- The socket of a ball joint at the end of a picking robot's forearm; twelve a robot, 1,200 a year.
- Datum: ball centre; z points away from the ball's stem, mm.
- Ball: chromed steel, 10 diameter, on a stem 5 thick.
- Seat in the aluminium bar: 13 bore from z = −1.5 to 4.5, then a 10 bore to z = 7, where the bar ends.
- The bar's spring force holds the joint closed with 88 N along z. Bar forces of up to 315 N act across it.
- The stem tilts 36° each way, up to 170 cycles a minute.
- Fitters renew it on site. The ball must go in by hand, and grease must reach it with the joint assembled.
- Splashes, 0 to 45 °C.

Acetal runs well on chromed steel with little grease and turns cleanly from bar. The side force on the half ball, about 39 mm² in projection, gives a mean of 315/39 = 8 MPa; the peak is estimated at 26.

The outside is 13.06 mm, a press fit in the 13 mm bore. Pressing closes the cup, so its sphere is turned to 10.12 mm and still runs free on the ball.

Since spring force keeps the joint shut, the cup needs no snap lip. Past the ball's equator it continues as a plain cylinder to z = −2, so the ball enters by hand. This rim lets the stem tilt about 44° before they touch, against the 36° needed.

The step at z = 4.5 takes the seating force on the bar's shoulder. A 9.9 mm nose fills the smaller bore, and a 4 mm hole through it, with a wide chamfer, takes the grease.

CAD program (OpenSCAD, mm):

```openscad
// Ball cup.

$fn = 96;

LEAD_IN = 0.4;
RUNNING_PLAY = 0.06;
BALL_D = 10;
CUP_RIM = 2;
CUP_D = 13;
CUP_L = 4.5;
CUP_NOSE_D = 10;
CUP_HOLE_D = 4;
CUP_PRESS = 0.06;
BAR_T = 7;

function corner(p) = [p[0] / 2, p[1]];

function along(a, b, size) = a + (b - a) * size / norm(b - a);

// A turned profile of [diameter, z] or [diameter, z, chamfer], as plain [radius, z] corners.
function chamfered(profile) =
    let (n = len(profile))
    [for (k = [0 : n - 1])
        let (p = profile[k], c = corner(p))
        each len(p) == 2 ? [c] : [
            along(c, corner(profile[(k + n - 1) % n]), p[2]),
            along(c, corner(profile[(k + 1) % n]), p[2])
        ]
    ];

CUP_SPHERE_D = BALL_D + CUP_PRESS + RUNNING_PLAY;
BALL_CUP = [
    [CUP_SPHERE_D, -CUP_RIM, LEAD_IN],
    [CUP_D + CUP_PRESS, -CUP_RIM, 0.3],
    [CUP_D + CUP_PRESS, CUP_L, LEAD_IN],
    [CUP_NOSE_D - 0.1, CUP_L],
    [CUP_NOSE_D - 0.1, BAR_T],
    [CUP_HOLE_D, BAR_T, 1.2],
    [CUP_HOLE_D, 0],
    [CUP_SPHERE_D, 0]
];

module cup() {
    rotate_extrude()
        difference() {
            polygon(chamfered(BALL_CUP));
            circle(d = CUP_SPHERE_D);
        }
}

cup();
```
